- Elastic end stop in a 25 bore air cylinder; one at each end, so 8,000 a year.
- Heights are from the face of the end cap on which it lies.
- Cap: a hub with a 15 neck up to 1.3, then a 16.2 collar up to 2.2. The ring must hold on this without glue or screws.
- Piston: a flat face, 24.3 across, that must stop at 3.5.
- It takes 0.3 J per stop with 10 bar still pushing (491 N), before the piston meets the hub.
- Air enters at the bore's wall beside the ring, and must reach the whole piston face at the start of a stroke.
- Temperature: -5 to +60 °C.

The piston may sink 1.3 before it meets the hub. At 1 mm the ring has taken 0.3 + 0.49 = 0.79 J, which means a peak of about 1.6 kN if force rises evenly. That calls for a tough, stiff elastomer: TPU of 95 Shore A, to be proved by test.

The ring is 22 across and 3.5 thick. This leaves 1.5 to the bore's wall for air and for the ring to bulge.

A lip 1.2 thick with a 15 bore stretches 8% over the collar and closes into the neck. Above it the bore opens to 16.6, clear of the collar.

Four notches, 2 wide and 0.8 deep, cross the face. Without them, air at 6 bar would at first press only outside the ring, with about 70 N of a possible 295.

It is injection moulded. The walls have 0.1 of draft, and the notches open toward the face, so they leave the mould freely.

CAD program (OpenSCAD, mm):

```openscad
// Cushion ring. Lies on the cap's face; the piston meets its top.

$fn = 96;

EDGE = 0.3;  // broken edges, and the mouths of holes
HUB_D = 15;

// 95 Shore A: takes 0.3 J at 10 bar before metal meets
CUSHION_D = 22;
CUSHION_T = 3.5;
CUSHION_LIP = 1.2;
CUSHION_BORE = 16.6;
CUSHION_DRAFT = 0.1;

// let air onto the whole piston while it rests on the cushion
NOTCH_W = 2;
NOTCH_DEPTH = 0.8;
NOTCHES = 4;

eps = 0.01;

module ring() {
    rotate_extrude()
        polygon([
            [HUB_D / 2 + EDGE, 0],
            [CUSHION_D / 2, 0],
            [CUSHION_D / 2 - CUSHION_DRAFT, CUSHION_T],
            [CUSHION_BORE / 2 + CUSHION_DRAFT, CUSHION_T],
            [CUSHION_BORE / 2, CUSHION_LIP],
            [HUB_D / 2, CUSHION_LIP],
            [HUB_D / 2, EDGE]
        ]);
}

module notches() {
    for (i = [0 : NOTCHES - 1])
        rotate([0, 0, 45 + i * 360 / NOTCHES])
            translate([CUSHION_D / 4, -NOTCH_W / 2, CUSHION_T - NOTCH_DEPTH])
                cube([CUSHION_D / 2, NOTCH_W, NOTCH_DEPTH + eps]);
}

difference() {
    ring();
    notches();
}
```
